The stand under a granite measuring table has four corner legs of 100 mm square tube with 12 mm corner radii. Design the rail that joins a left leg to a right one. Each is welded between leg faces 465 mm apart; two sit low and two high, and all four should be the same piece.

On each high rail, 187.5 mm from its middle toward the right leg, a threaded plate 70 x 40 mm is welded on top. A 20 mm spindle screws down through it and ends 23 mm below the rail's top face. That support can press with 5 kN when a heavy part stands over it. The stand is powder coated after welding. We need 800 a year.

The load sits only 45 mm from one leg, so bending is mild: 5,000 × 45 × 420 / 465 = 203 N m. I choose 60 mm square S235 tube with a 6 mm wall. At the spindle hole, its weakest section, that makes about 14 MPa, and the rail sinks roughly 0.01 mm.

The outside size comes from the welds. Sixty millimetres leaves 8 mm on each side within the leg's 76 mm flat, and between its own 9 mm corners the rail offers a 42 mm flat for the 40 mm plate.

The piece is sawn square to 465 mm and drilled once: a 22 mm hole through one wall, 187.5 mm from the middle, which clears the 20 mm spindle. The low rails keep the same hole, turned down, as a vent for a tube that is otherwise closed by its welds. One drawing then covers all four.

The model, in build123d:

```python
"""Cross rail, drawn on end: the origin is its middle, +Z runs toward the right leg, and +Y is up in a high rail and down in a low one."""

import math
from functools import cache
from build123d import *

BACK = Vector(0, 1, 0)


def frame(origin, z, x=None):
    return Location(Plane(origin, x_dir=x, z_dir=z))


def seats(way, points):
    """Hole centres in a face of the tube, each with its z along way, out of the metal."""
    return [frame(point, way) for point in points]


POST = 100
POST_LEFT = -305
POST_RIGHT = 260
RAIL = 60
RAIL_WALL = 6
RAIL_R = 9
CROSS_RAIL_L = POST_RIGHT - POST_LEFT - POST
STAND_MID = (POST_LEFT + POST_RIGHT) / 2
SUPPORT_X = 165
SPINDLE_HOLE = 22


def prism(sketch, plane, start, end, taper=0.0, mode=Mode.ADD):
    """Extrudes a sketch from start to end along the plane's normal."""
    way = plane.z_dir * math.copysign(1, end - start)
    extrude(plane.offset(start) * sketch, amount=abs(end - start), dir=way, taper=taper, mode=mode)


def revolved(profile):
    return Solid.revolve(Face(Wire.make_polygon([(r, 0, z) for r, z in profile])), 360, Axis.Z)


def turned(profile, spots=(Location(),), mode=Mode.ADD):
    """Revolves a profile of (radius, z) about each spot's z."""
    add([spot * revolved(profile) for spot in spots], mode=mode)


def barrel(d, z0, z1, spots=(Location(),), mode=Mode.ADD):
    turned([(0, z0), (d / 2, z0), (d / 2, z1), (0, z1)], spots, mode)


def rounded(width, height, radius, at=(0, 0)):
    with BuildSketch(mode=Mode.PRIVATE) as sketch:
        with Locations(at):
            if radius < min(width, height) / 2:
                RectangleRounded(width, height, radius)
            else:
                SlotOverall(max(width, height), min(width, height), rotation=90 * (height > width))
    return sketch.sketch


def hole(spots, d, z0, z1):
    barrel(d, z0, z1, spots, Mode.SUBTRACT)


def steel_tube(size, wall, radius, length):
    prism(rounded(size, size, radius), Plane.XY, -length / 2, length / 2)
    prism(rounded(size - 2 * wall, size - 2 * wall, radius - wall), Plane.XY, -length / 2, length / 2, mode=Mode.SUBTRACT)


@cache
def make_cross_rail():
    with BuildPart() as part:
        steel_tube(RAIL, RAIL_WALL, RAIL_R, CROSS_RAIL_L)
        # Takes a support spindle in the upper rails, and vents the lower ones
        hole(seats(BACK, [(0, RAIL / 2, SUPPORT_X - STAND_MID)]), SPINDLE_HOLE, -RAIL_WALL, 0)
    return part.part


result = make_cross_rail()
```
